This plate is the backbone of a small racing quadcopter. Datum: craft centre, x sideways, y toward the tail, in mm.

- Four 3 mm arms are clamped between it and a 1.5 mm plate below, by M2 screws at (±15.8, ±17.2) and (±10, ±10).
- Video transmitter, 6 W, on top: M2 at (±10, 10) and (±10, 30). It sheds heat into the plate.
- Control board on top: M2 on a 25.5 mm square centred at (0, -15.7).
- Camera supports: M2 from below at (±9.8, -43.3) and (±9.8, -36.3).
- Tail standoffs: M2 from below at (±12, 38).
- Receiver: taped underneath at (0, 33.5).
- Two battery leads, 2.6 mm thick, need strain relief near (8.9, 2.7).
- A 12 x 1 mm battery strap crosses between the plates along y = 0.

A crash puts 80 N on an arm, 58.5 mm outside the plate's edge. Volunteers undo the arm screws often. 1,000 a year.

The crash moment at the edge is 80 x 58.5 = 4.7 N m, shared with the plate below, and this plate must also spread the transmitter's heat. I choose 2 mm 7075-T6, laser cut and anodised: strong, conductive and flat.

The outline follows what it carries. It is about 33 mm wide under the control board, with four ears that reach out over the arm screws. Four windows on the centre line take out metal between the fixings.

A 2 mm plate gives an M2 screw only five turns of thread, in aluminium, and these screws are undone often. So the ten arm and transmitter positions are 3 mm holes for steel press nuts.

The control board's four holes are countersunk from below. Two of them lie over the strap, and flush heads stay out of its way. The standoffs and camera supports get plain 2.2 mm holes. Two more holes, 3.6 mm apart, let a cable tie hold the battery leads.

The model, in FreeCAD:

```python
"""Main plate."""

import math
import FreeCAD as App
import Part
from FreeCAD import Vector

SIDES = (1, -1)
M2_CLEAR = 2.2
SINK_D = 4.5  # ISO 10642
PRESS_SHANK_D = 3
MAIN_T = 2
MOTOR_X, MOTOR_Y, ARM_ANGLE = 63.7, 57.4, 40
ARM_SCREW_X = -62.5
WAIST, FC_EDGE, NOSE_W, NOSE_Y, TAIL_Y = 15.5, 16.5, 27, -47.5, 41.2
TAIL_POST, SUPPORT_FEET = (12, 38), [(9.8, -43.3), (9.8, -36.3)]
FC_Y, FC_PITCH = -15.7, 25.5  # whoop pattern, 25.5 x 25.5
VTX_Y, VTX_PITCH = 20, 20  # 20 x 20 pattern
PLATE_EAR = [(WAIST, 9.5, 8), (21.4, 17, 2.5), (16.2, 22.6, 2.5)]
MAIN_WINDOWS = [(0, -39.5, 12, 8), (0, -23, 17, 18), (0, 0, 11, 12), (0, 20, 14, 12)]  # x, y, width, length
WINDOW_R = 2
ROTORS = [("front left", 1, -1, 1, 182), ("front right", -1, -1, -1, 261), ("rear right", -1, 1, 1, 238), ("rear left", 1, 1, -1, 134)]
TIE = (8.9, 2.7)
TIE_T = 0.8
TIE_GAP = 2.8
TIE_HOLES = [(TIE[0], TIE[1] + way * (TIE_GAP + TIE_T) / 2) for way in SIDES]


def square(y, pitch):
    """Four holes on a square about the centre line."""
    return [(side * pitch / 2, y + end * pitch / 2) for end in (-1, 1) for side in SIDES]


def both(x, y):
    return [(side * x, y) for side in SIDES]


def mirrored(half):
    """A whole outline from its +x half."""
    return [*half, *((-p[0], *p[1:]) for p in reversed(half) if p[0])]


ARM_SCREW = (MOTOR_X + ARM_SCREW_X * math.cos(math.radians(ARM_ANGLE)),
             MOTOR_Y + ARM_SCREW_X * math.sin(math.radians(ARM_ANGLE)))
ROOT_SCREW = (VTX_PITCH / 2, VTX_Y - VTX_PITCH / 2)
ARM_SCREWS = [(side * ARM_SCREW[0], end * ARM_SCREW[1]) for _, side, end, *_ in ROTORS]
ROOT_SCREWS = [(side * ROOT_SCREW[0], end * ROOT_SCREW[1]) for _, side, end, *_ in ROTORS]
FC_SCREWS, VTX_SCREWS = square(FC_Y, FC_PITCH), square(VTX_Y, VTX_PITCH)
PRESS_NUTS = ARM_SCREWS + ROOT_SCREWS + VTX_SCREWS[2:]
POSTS = both(*TAIL_POST)
SUPPORT_SCREWS = [(side * x, y) for side in SIDES for x, y in SUPPORT_FEET]


def rounded(points):
    """A face from points (x, y, corner radius)."""
    corners = [Vector(x, y, 0) for x, y, _ in points]
    arcs = []
    for i, (_, _, r) in enumerate(points):
        corner = corners[i]
        back = (corners[i - 1] - corner).normalize()
        ahead = (corners[(i + 1) % len(corners)] - corner).normalize()
        half_angle = back.getAngle(ahead) / 2
        reach = r / math.tan(half_angle)
        middle = corner + (back + ahead).normalize() * (r / math.sin(half_angle) - r)
        arcs.append((corner + back * reach, middle, corner + ahead * reach))
    edges = []
    for i, (start, middle, end) in enumerate(arcs):
        edges.append(Part.Arc(start, middle, end).toShape())
        edges.append(Part.LineSegment(end, arcs[(i + 1) % len(arcs)][0]).toShape())
    return Part.Face(Part.Wire(edges))


def along_z(points, height):
    return rounded(points).extrude(Vector(0, 0, height))


def hole(x, y, diameter):
    return Part.makeCylinder(diameter / 2, MAIN_T + 2, Vector(x, y, -1))


(_, root, blend), (x, y, r), _ = PLATE_EAR
half = [(0, NOSE_Y, 60), (NOSE_W / 2, NOSE_Y + 1.5, 2), (FC_EDGE, -31, 10), (FC_EDGE, -22.4, 1.5), (x, -y, r), (FC_EDGE, -root, blend), (FC_EDGE, -1, 10),
        *PLATE_EAR[:2], (WAIST - 0.5, 23.5, 3), (WAIST - 0.5, TAIL_Y, 3)]
plate = along_z(mirrored(half), MAIN_T)

for x, y, width, length in MAIN_WINDOWS:
    window = [(x + i * width / 2, y + j * length / 2, WINDOW_R) for i, j in ((-1, -1), (1, -1), (1, 1), (-1, 1))]
    plate = plate.cut(along_z(window, MAIN_T))

for x, y in PRESS_NUTS:
    plate = plate.cut(hole(x, y, PRESS_SHANK_D))
for x, y in POSTS + SUPPORT_SCREWS + TIE_HOLES + FC_SCREWS:
    plate = plate.cut(hole(x, y, M2_CLEAR))

sink_depth = (SINK_D - M2_CLEAR) / 2  # 90 degree countersink
for x, y in FC_SCREWS:  # the heads lie flush, out of the strap's way
    plate = plate.cut(Part.makeCone(SINK_D / 2, M2_CLEAR / 2, sink_depth, Vector(x, y, 0)))

result = plate
Part.show(result)
```
